We need the lid of a small suction fan's spiral housing. It also forms the floor of the inlet duct above. 200,000 a year; dusty air, 1,000 Pa, 15,000 rpm.

Origin: fan axis, on the housing's rim; x right, y back, z up.
- Housing: inner wall of radius 32 about (−2, 0) behind and 37.5 about (3.5, 0) in front; outlet from x 20 to 41, as far as y 36; wall 2. Four 1.8 mm studs at (−33.3, 14.6), (−27.1, −25.7), (43.5, 6), (15.3, 29.9), headed over after fitting.
- Impeller: eye 24 mm, its rotating ring ending at z −0.6.
- Duct hood on top, 2 mm wall: from a port at y −41.8, x −6 to 54, narrowing to the eye. Its three ears, 1.5 thick, lie at (52.7, −25.5), (−12.4, −30), (−10.8, 15.4).
- A foam gasket at the port, 71 wide, reaches down to z −3.5 and needs backing.

The impeller's ring runs 0.6 mm below this plate, so the plate must stay flat. Glass-filled nylon, 2 mm thick, is stiff enough: 1,000 Pa on some 50 cm² is only 5 N.

One flat moulding covers the spiral and spreads forward under the duct, so the duct needs no floor of its own. A 24 mm hole matches the impeller's eye. A lip 1.2 mm deep drops inside the housing wall with about 0.4 mm of clearance, and lengthens the way for leaking air.

Four 1.95 mm holes take the housing's studs. Three studs of the same 1.8 mm rise from the top for the hood. Both joints are heat staked, which saves seven screws; the fan is then replaced whole, not repaired.

At the port the front edge turns down 4 mm, as a wall 1.6 mm thick and 72 mm wide. It backs the lower part of the gasket along its full width.

The model, in CadQuery:

```python
"""Volute cover. The fan's axis is at x = y = 0, and the housing's rim at z = 60.

The hood's studs are drawn headed over, as after staking; staked = False gives them as moulded.
"""

import math
import cadquery as cq

PANEL = 2  # this plate, and the walls of housing and hood
DRAFT = 0.6
OUTLET_X = 30
FAN = (-24, 96)
VOLUTE_TOP = 60
EYE_D = 24
FAN_PORT_Y = 54.2
SPOUT_X, SPOUT_END = (20, 41), 36
STUD = (1.8, 3.4, 0.8)  # heat-staked studs: shank, and the head's diameter and height
VOLUTE_STUDS, HOOD_STUDS, HOOD_EAR_T = [(-33.3, 14.6), (-27.1, -25.7), (43.5, 6), (15.3, 29.9)], [(52.7, -25.5), (-12.4, -30), (-10.8, 15.4)], 1.5


def polar(r, angle, at=(0, 0)):
    return at[0] + r * math.cos(math.radians(angle)), at[1] + r * math.sin(math.radians(angle))


def rise(run, angle):
    return run * math.tan(math.radians(angle))


def level(z):
    return cq.Workplane("XY", origin=(0, 0, z))


def outline(corners):
    """A polygon; a third number rounds that corner."""
    points = [c[:2] for c in corners]
    sketch = cq.Sketch().polygon(points + points[:1])
    for x, y, r in (c for c in corners if len(c) > 2):
        sketch = sketch.reset().vertices(cq.NearestToPointSelector((x, y, 0))).fillet(r)
    return sketch.reset()


def studs(places, root, grip, staked):
    """Studs through a piece of that thickness: with their heads, or as moulded."""
    d, head, high = STUD
    tail = high * (head / (d - 2 * rise(grip + 2 * high, DRAFT))) ** 2  # as much as fills the head
    shanks = level(root).pushPoints(places).circle(d / 2).extrude(grip + (0 if staked else tail), taper=DRAFT)
    if staked:
        shanks = shanks.union(level(root + grip).pushPoints(places).circle(head / 2).extrude(high))
    return shanks


def volute_plan(grow, mouth=0):
    """Two half turns of a spiral, and the outlet toward the back."""
    rear, front = 32 + grow, 37.5 + grow
    left, right = SPOUT_X[0] - grow, SPOUT_X[1] + grow
    end = SPOUT_END + mouth
    return (
        level(VOLUTE_TOP)
        .moveTo(-2 - rear, 0)
        .threePointArc((3.5, -front), (right, 0))
        .lineTo(right, end)
        .lineTo(left, end)
        .lineTo(left, math.sqrt(rear**2 - (left + 2) ** 2))
        .threePointArc((-2, rear), (-2 - rear, 0))
        .close()
    )


def fan_duct_plan(grow):
    """From the port to the impeller's eye."""
    x, y, r = -FAN[0], FAN_PORT_Y - FAN[1], EYE_D / 2 + 1.5 + grow
    half = OUTLET_X + grow
    tip = polar(r / math.cos(math.radians(74)), 119)  # where the two tangents to the eye would meet
    return outline([(x - half, y), (x + half, y), (x + half, y + 7 + 0.6 * grow, 5 + grow), (*tip, r), (x - half, y + 7, 5 + grow)])


staked = True

x, y = -FAN[0], FAN_PORT_Y - FAN[1]
width = 2 * (OUTLET_X + 6)

cover = (
    volute_plan(PANEL)
    .extrude(PANEL)
    .union(level(VOLUTE_TOP).placeSketch(fan_duct_plan(PANEL + 1.2)).extrude(PANEL))
    .union(level(VOLUTE_TOP).moveTo(x, y + 1).rect(width, 2).extrude(PANEL))
    .union(level(VOLUTE_TOP).pushPoints(VOLUTE_STUDS).circle(5.6 / 2).extrude(PANEL))
    .union(level(VOLUTE_TOP).pushPoints(HOOD_STUDS).circle(7 / 2).extrude(PANEL))
)

# seat of the gasket
cover = cover.union(level(VOLUTE_TOP).moveTo(x, y + 0.8).rect(width, 1.6).extrude(-4, taper=DRAFT))

# pilot lip
cover = cover.union(volute_plan(-0.3).extrude(-1.2).cut(volute_plan(-1.5, 3).extrude(-1.2)))

# locate and hold the hood, which the suction draws onto the cover
cover = cover.union(studs(HOOD_STUDS, VOLUTE_TOP + PANEL, HOOD_EAR_T, staked))

cover = cover.cut(level(VOLUTE_TOP).pushPoints(VOLUTE_STUDS).circle((STUD[0] + 0.15) / 2).extrude(PANEL))
cover = cover.cut(level(VOLUTE_TOP).circle(EYE_D / 2).extrude(PANEL))

result = cover
```
